- Job: give a hand-tightened screw a sound thread on the side of a telescopic arm.
- Arm: outer tube 30 mm square with a 2 mm wall. Inside it is a second tube of 2 mm wall, and inside that slides a bar, itself a 20 mm square tube of 2 mm wall. Both tubes have a 9 mm hole for the screw.
- Datum: the screw's axis, on the middle of one face. The outer tube runs 35 mm above it and 121 mm below.
- Screw: M8 with a 16 mm stud and a ball lever of 36 mm radius. Its tip presses on the bar, 5 mm below the tube's face.
- The bar must hold against 295 N along the arm.
- 300 a year; warm, damp air.

Start with the grip. The bar is squeezed between the screw's tip and the far wall, so two faces rub. At a friction of 0.15 the screw must press with 295 / 0.30 = 980 N. That takes about 0.2 × 8 mm × 980 N = 1.6 N m, or 44 N on the ball, which a hand gives easily.

A 2 mm tube wall would hold less than two turns of M8. An 8 mm plate of S235 holds more than six, so I weld one to the tube's face and tap it. With the tip on the bar, 3 mm of stud still shows outside for tightening.

The plate is laser-cut, 58 mm tall where it lies on the tube, so the weld is long. It widens to one side of the arm as a rounded cheek, with a curved slot 7 mm wide.

CAD program (FreeCAD, mm):

```python
"""Lock cheek. The screw's axis runs along y at x = 0, z = 1050, and z points up the arm; y = 0 is the middle of the plate's thickness, 4 mm from the tube's face."""

import math
import FreeCAD as App
import Part
from FreeCAD import Vector


def polar(radius, degrees, centre=(0, 0)):
    return (centre[0] + radius * math.cos(math.radians(degrees)), centre[1] + radius * math.sin(math.radians(degrees)))


LOCK_A = 1050
REAR = Vector(0, 1, 0)


def rounded_path(points, radii):
    """Lines through the points, with an arc of its radius at each corner."""
    corners = []
    for k, (corner, radius) in enumerate(zip(points, radii)):
        back = (points[k - 1] - corner).normalize()
        on = (points[(k + 1) % len(points)] - corner).normalize()
        half = back.getAngle(on) / 2
        middle = corner + (back + on).normalize() * (radius / math.sin(half) - radius)
        corners.append((corner + back * (radius / math.tan(half)), middle, corner + on * (radius / math.tan(half))))
    edges = []
    for k, (start, middle, end) in enumerate(corners):
        edges.append(Part.Arc(start, middle, end).toShape())
        following = corners[(k + 1) % len(corners)][0]
        edges.append(Part.LineSegment(end, following).toShape())
    return Part.Wire(edges)


def flat(thickness, outline):
    """A plate that lies evenly about y = 0, so that it serves on either side of the machine."""
    points = [Vector(x, -thickness / 2, z) for x, z, radius in outline]
    path = rounded_path(points, [radius for x, z, radius in outline])
    return Part.Face(path).extrude(REAR * thickness)


def arc_slot(centre, radius, angles, width):
    """A curved slot with round ends."""
    start, end = angles
    middle, r = (start + end) / 2, width / 2

    def on(distance, angle):
        x, z = polar(distance, angle, centre)
        return Vector(x, -10, z)

    def tip(angle, way):
        x, z = polar(r, angle + 90 * way, polar(radius, angle, centre))
        return Vector(x, -10, z)

    arcs = [
        (on(radius + r, start), on(radius + r, middle), on(radius + r, end)),
        (on(radius + r, end), tip(end, 1), on(radius - r, end)),
        (on(radius - r, end), on(radius - r, middle), on(radius - r, start)),
        (on(radius - r, start), tip(start, -1), on(radius + r, start)),
    ]
    wire = Part.Wire([Part.Arc(*arc).toShape() for arc in arcs])
    return Part.Face(wire).extrude(REAR * 20)


def make_lock_cheek():
    cheek = flat(8, [(13, LOCK_A - 24, 3), (13, LOCK_A + 34, 3), (-38, LOCK_A + 42, 8), (-50, LOCK_A + 2, 20), (-26, LOCK_A - 24, 8)])
    cheek = cheek.cut(Part.makeCylinder(8 / 2, 20, Vector(0, -10, LOCK_A), REAR))
    return cheek.cut(arc_slot((0, LOCK_A), 30, (135, 185), 7))


result = make_lock_cheek()
Part.show(result)
```
